This screwed part keeps an O-ring in place round a 12.7 mm water tube where the tube leaves a vacuum pump, and centres the tube; it sits on the air side, in a stainless steel port. Measured inward from the port's outer face, the port has an M26 × 1.5 thread for 12 mm, a shoulder 23 mm in bore at 15.5 mm, then a 21 mm gland in which the O-ring needs the space from 20 to 27 mm, and beyond it a ring with a 12.9 mm bore guides the tube down to 30 mm. Heat makes the tube lean by up to 0.8°, a hose coupling takes up the tube right from the port's face, so nothing may stand proud of it, and the part is unscrewed at every cleaning; 120 are made a year.

Frequent unscrewing from a stainless port calls for brass C360, which does not seize in that thread and turns freely; being on the air side, its lead and zinc do no harm.

A 20.9 mm nose reaches 4.5 mm past a 24 mm shoulder. When the shoulder lands in the port, the nose ends exactly 20 mm deep, so tightening cannot crush the O-ring. Overall length is 20 mm, flush with the port's face, with 9 mm of thread engaged.

The guide bore is 12.9 mm for only the first 3 mm of the nose, and 14 mm behind. Together with the inner ring it then guides the tube over 13 mm, and 0.2 mm of play allows 0.9° of lean. A 12.9 mm bore right through would stretch that to 30 mm and allow only 0.4°.

Flush mounting leaves no room for a hexagon, so two 3 mm holes, 19 mm apart, take a pin spanner. They lie midway between bore and thread, with about 1 mm of brass on either side.

The model, in CadQuery:

```python
"""Follower. A pin spanner screws it down on the port's shoulder.
z = 0 is the nose's end, 20 mm deep in the port, and z points outward to the port's outer face at z = 20.
PORT_WEB and PORT_STOP are measured outward from the port's inner end."""

import cadquery as cq

M26 = (26, 1.5, 12)
PORT_L = 34
PORT_WEB = 4
PORT_STOP = 18.5
GLAND_W = 7
GUIDE_D, GUIDE_T, GUIDE_BORE, FOLLOWER_BORE, SPANNER_R, SPANNER_HOLE = 20.9, 3, 12.9, 14, 9.5, (3, 4)
FOLLOWER_Z = PORT_WEB + GUIDE_T + GLAND_W
FOLLOWER_L, FOLLOWER_NOSE = PORT_L - FOLLOWER_Z, PORT_STOP - FOLLOWER_Z


def turned(outside, inside=None):
    """Revolves rows of (radius, height), both listed upward."""
    inside = inside or [(0, outside[0][1]), (0, outside[-1][1])]
    return cq.Workplane("XZ").polyline(outside + inside[::-1]).close().revolve(360, (0, 0), (0, 1))


def drilled(d, depth):
    """What a twist drill takes out, downward from z = 0."""
    return turned([(0, -depth - 0.3 * d), (d / 2, -depth), (d / 2, 0)], [(0, 0)])


FOLLOWER = [(GUIDE_D / 2, 0), (GUIDE_D / 2, FOLLOWER_NOSE), (12, FOLLOWER_NOSE), (12, 10), (M26[0] / 2, 11), (M26[0] / 2, FOLLOWER_L)]

result = (
    turned(FOLLOWER)
    .faces(">Z")
    .workplane(origin=(0, 0, FOLLOWER_L))
    .cboreHole(GUIDE_BORE, FOLLOWER_BORE, FOLLOWER_L - GUIDE_T)
)
for x in (SPANNER_R, -SPANNER_R):
    result = result.cut(drilled(*SPANNER_HOLE).translate((x, 0, FOLLOWER_L)))
```
